When a new coil is threaded into a progressive die, the strip's front end slides along a shelf level with the die face and must be led up 12 mm into the grooves of the die's lifters; two sprung ramps do this, so we need twenty a year. Each works in a notch 40 mm long and 22 mm wide in the 12 mm shelf, centred over a guide window of 30.2 x 26.2 mm with 6.6 mm corners, long sides along the feed, in a block 33 mm high. A spring of 13 mm outside diameter, its top 15 mm above the block's underside when the ramp is up, pushes with about 21 N at most, and the oiled strip presses the ramp down level with the shelf 40 times a minute for 1.5 million strokes.

A strip end lying on the shelf must climb 12 mm within a short length, and the ramp must then sink out of the way. It is milled from 42CrMo4 and nitrided, because strip and guide both rub on it.

The foot, 30 x 26 x 18 mm, slides in the guide window with 0.1 mm a side. It is 2 mm wider than the notch on each side, so it stops under the shelf. Its 18 mm of height reach down to the spring and leave 15 mm of travel, of which 12 mm is used.

The body above is 29.8 x 19.8 mm and 24 mm high: 12 mm of shelf and 12 mm of lift. Its 27° slope starts 0.7 mm below the shelf's face, so the strip meets no step, and ends in a flat crest 4.9 mm long. A 20° slope would need 12 / tan 20° = 33 mm, more than the window's length.

CAD program (OpenSCAD, mm):

```openscad
// Entry ramp, drawn raised: z = 0 is the top of its foot, at the shelf's underside and 33 mm above the block's underside.
// The strip runs along +x.

$fn = 96;

LIFTER_PLAY = 0.1;
LIFT = 12;
BASE_T = 25;
PARALLEL_H = 100;
SHOE_T = 50;
DIE_BACK_T = 20;
DIE_T = 25;
SHOE_Z = BASE_T + PARALLEL_H;
DIE_BACK_Z = SHOE_Z + SHOE_T;
DIE_Z = DIE_BACK_Z + DIE_BACK_T;
FACE_Z = DIE_Z + DIE_T;
COLLAR = 3;
COLLAR_H = 5;
CORNER = 3.5;
SHELF_T = 12;
SHELF_Z = FACE_Z - SHELF_T;
RAMP_L = 30;
RAMP_W = 20;
RAMP_H = SHELF_T + LIFT;
RAMP_CREST = 10;
RAMP_ANGLE = 27;
RAMP_FOOT_H = SHELF_Z - DIE_Z + COLLAR_H;
EXIT_L = 20;
EXIT_W = 380;

RAMP_FOOT = [RAMP_L - 2 * COLLAR, RAMP_W];

eps = 0.01;

// A rectangle with rounded corners, made larger all round.
module grown(size, by = 0, radius = CORNER) {
    offset(r = radius + by)
        offset(delta = -radius)
            square(size, center = true);
}

// Cuts a slope from its brow at x and z; a positive angle falls toward +x.
module slope(x, z, angle) {
    translate([x, 0, z])
        rotate([0, angle, 0])
            translate([-2 * EXIT_L, -EXIT_W / 2, 0])
                cube([4 * EXIT_L, EXIT_W, DIE_T]);
}

module ramp() {
    difference() {
        translate([0, 0, -eps])
            linear_extrude(RAMP_H + eps)
                grown([RAMP_L, RAMP_W], -LIFTER_PLAY);
        slope(RAMP_CREST, RAMP_H, -RAMP_ANGLE);
    }
    translate([0, 0, -RAMP_FOOT_H])
        linear_extrude(RAMP_FOOT_H)
            grown(RAMP_FOOT, COLLAR);
}

ramp();
```
